Cables and screws inside a rover's arm joints are reached through the open ends of their barrels, and each end needs a lid that keeps out dust. The barrel is 54 mm across. Its mouth has a seat 51.6 mm wide and 2.5 mm deep, and behind that a room of 47 mm. A steel bar crosses the room flush with the seat's floor, and has an M3 thread, 2.5 mm deep, on the barrel's axis. Nothing may stand out past the barrel's end, because the arm folds past itself. The lid comes off at every service and carries no load; sixteen are needed a year.

One thread on the axis means one screw, and a round lid can then go on at any angle. I turn it from 6061 bar, 51.5 mm across and 2.5 thick, so it ends flush. The M3 screw is countersunk; its 6.8 mm mouth is 1.7 mm deep and leaves 0.8 mm of straight hole.

For the dust I want an O-ring, but a groove in so thin a disc is awkward. Instead the rim is stepped on its inner side to 48 mm, 1.2 mm high. Together with the seat this makes the groove. A cord of 1.5 mm is squeezed by 20% and fills about 82% of the room, so the lid can close fully. The lid then rests on the bar and the seat's inner edge, and the screw can't crush the ring. The screw's own hole lies inside the ring, so the screw goes in with removable thread locker on its thread and all round under its head. Under the head it shuts the hole to dust; on the thread alone it would leave a way out between lid and bar. A 0.4 mm chamfer finishes the outer edge.

The lid has no edge to grip. With the screw out, the ring lifts it by only 0.3 mm, and the gap round it is 0.05 mm. So I put a suction cup of 20 mm with the service tools, to draw it out. Between the screw's countersink and the outer chamfer the flat is almost 22 mm wide, so the cup seals beside the hole, and the open hole lets air in behind the lid. At half a vacuum the cup pulls with about 16 N, and the lid weighs only 13 g. That flat stays plain.

The model, in CadQuery:

```python
"""Arm cap."""

import cadquery as cq

CLEARANCE = {3: 3.4}
SUNK_HEAD = 2.24  # ISO 10642, times d
CAP_RIM = 1.25
CAP_T = 2.5
CAP_STEP = (1.75, 1.2)
ARM_BARREL_D = 54
CAP_SCREW_D = 3


def cap(barrel_d):
    """The O-ring lies in the step at its rim. The flat beside the screw's hole stays plain, for a suction cup."""
    d = barrel_d - 2 * CAP_RIM
    sink = round(SUNK_HEAD * CAP_SCREW_D + 0.05, 1)
    return (
        cq.Workplane("XY")
        .circle(d / 2)
        .extrude(CAP_STEP[1] - CAP_T)
        .faces("<Z")
        .workplane()
        .circle(d / 2 - CAP_STEP[0])
        .extrude(CAP_STEP[1])
        .faces(">Z")
        .edges()
        .chamfer(0.4)
        .faces(">Z")
        .workplane(origin=(0, 0, 0))
        .cskHole(CLEARANCE[CAP_SCREW_D], sink, 90)
    )


result = cap(ARM_BARREL_D)
```
